- The body of a warehouse robot's drive wheel, between its hub and its tyre.
- Axial datum: the tread's middle, outboard positive.
- The polyurethane tyre is 200 outside, 50 wide and 7.5 thick, and is moulded onto this part.
- The hub's face is at +14. It has a 39.97 spigot, 6 long, and six M6 threads on a 60 circle.
- Fixed bearing parts reach into the wheel from inboard: up to 116 in diameter as far as -20, and 76 as far as +2.
- A cover stands outboard at +33.5. The wheel is taken off from that side.
- It carries about 1 kN and passes up to 90 N m.
- Make 600 a year, without costly tooling.

The bearings sit inside the wheel, so the core is a wide rim with its web set outboard. Sand-cast iron suits 600 a year with a cheap pattern, and polyurethane bonds to it once primed. I turn it all over, so that the tyre runs true.

The rim is 185 mm outside, 50 mm wide and 8 mm thick. Its 169 mm inside clears the 116 mm bearing parts.

The web, also 8 mm, runs from +14 to +22, flat on the hub's face. Its 40 mm bore centres on the spigot, and six 6.6 mm holes take the screws from outboard. Their heads end at +28, which leaves 5.5 mm to the cover.

Six 25 mm holes on a 116 mm circle save 6 × 491 × 8 mm³, about 0.17 kg. They lie midway between the screws.

The model, in build123d:

```python
"""Wheel core. z = 0 is the middle of the tread."""

from math import cos, radians, sin
from build123d import *

wheel_d, wheel_w, track, tyre_t = 200, 50, 640, 7.5
reducer_face_y = 275
wheel_mid = track / 2 - reducer_face_y  # along the axle, from the reducer's face
core_rim_t, core_web_t, core_hole_d, core_hole_circle, wheel_bolt_circle, wheel_bolts = 8, 8, 25, 116, 60, 6
rocker_t = 12
axle_bearing = (35, 62, 14)  # bearing 6007
housing_lip = 2
hub_shoulder_l = 7
hub_flange_t = 10
hub_pilot_d = 40
bearing_start = rocker_t + housing_lip
hub_face = bearing_start + 2 * axle_bearing[2] + hub_shoulder_l + hub_flange_t
CLEAR = {3: 3.4, 4: 4.5, 5: 5.5, 6: 6.6, 8: 9}
UP = (Align.CENTER, Align.CENTER, Align.MIN)
DOWN = (Align.CENTER, Align.CENTER, Align.MAX)
SIDES = (-1, 1)  # inboard, outboard


def polar(radius, azimuth):
    return radius * cos(radians(azimuth)), radius * sin(radians(azimuth))


def circle_of(diameter, count, z=0, start=0):
    return [Pos(*polar(diameter / 2, start + 360 * k / count), z) for k in range(count)]


def drill(places, diameter, depth=None):
    """Holes along -z of each place; right through, without a depth."""
    with Locations(*places):
        if depth:
            Cylinder(diameter / 2, depth, align=DOWN, mode=Mode.SUBTRACT)
        else:
            Hole(diameter / 2)


def disc(diameter, z0, z1, mode=Mode.ADD):
    with Locations((0, 0, z0)):
        Cylinder(diameter / 2, z1 - z0, align=UP, mode=mode)


def rims(builder, *which):
    """The circular edges about the z axis, each named by diameter and height."""
    return [edge for edge in builder.edges().filter_by(GeomType.CIRCLE) for diameter, z in which
            if abs(edge.radius - diameter / 2) < 1e-4 and (edge.arc_center - Vector(0, 0, z)).length < 1e-4]


core_d = wheel_d - 2 * tyre_t
core_web_z = hub_face - wheel_mid

with BuildPart() as core:
    disc(core_d, -wheel_w / 2, wheel_w / 2)
    disc(core_d - 2 * core_rim_t, -wheel_w / 2, core_web_z, Mode.SUBTRACT)
    disc(core_d - 2 * core_rim_t, core_web_z + core_web_t, wheel_w / 2, Mode.SUBTRACT)
    Hole(hub_pilot_d / 2)
    chamfer(rims(core, (hub_pilot_d, core_web_z), *[(core_d - 2 * core_rim_t, s * wheel_w / 2) for s in SIDES]), 1)
    drill(circle_of(wheel_bolt_circle, wheel_bolts), CLEAR[6])
    drill(circle_of(core_hole_circle, wheel_bolts, start=180 / wheel_bolts), core_hole_d)

result = core.part
```
